A seabed cutter's boom hangs in an upright steel frame that slews on four stub kingpins, two in its top beam and two in its bottom beam. Each pin's bush sits in a steel sleeve 340 in outside diameter and 240 long. Design the piece that holds this sleeve in the frame; four are needed a year. It lies between the frame's front and back walls, 387.6 apart and 76 thick. Along the beam, sloping corner plates come to within 776 of the pin's axis on both sides. A pin brings up to 0.8 MN in any horizontal direction. The sleeve is welded in, and its bore is finished later, together with the others.

The job is to lead the sleeve's force into the two walls. I take a 152 mm thick rectangle of S355, flame-cut to fill the 387.6 between them and welded along both.

The hole is flame-cut undersize and bored to 340.2, since a flame cut through 152 mm can stray by a millimetre or more. This gives the sleeve 0.2 on the diameter to slide in before welding. No finer fit is needed, since the bore is finished afterwards. Only 24 mm of plate remains on each side of the hole, so a fore-and-aft force goes almost straight from sleeve to wall. The sleeve presses on the plate with 0.8 MN / (340 × 152) = 15 MPa.

Sideways forces run along the plate and leave through its long welds, so I make it nearly as long as the beam allows: 1,540, which ends 6 short of the corner plates at each end.

The part in build123d (millimetres):

```python
"""Ring bearing plate."""

from build123d import *

T76 = 76.2
T150 = 152.4
RING_X = 270
RING_CORNER_Y = 820
RING_INSIDE = 2 * (RING_X - T76)
SLEEVE_D = 340
WELD_GAP = 0.2  # on the diameter, round what is welded into a hole
SLEEVE_HOLE = SLEEVE_D + WELD_GAP


def holes(d, spots):
    with Locations(*spots):
        Circle(d / 2, mode=Mode.SUBTRACT)


# One for each kingpin.
with BuildPart() as part:
    with BuildSketch():
        Rectangle(RING_INSIDE, 2 * RING_CORNER_Y - 100)
        holes(SLEEVE_HOLE, [(0, 0)])
    extrude(amount=T150)

result = part.part
```
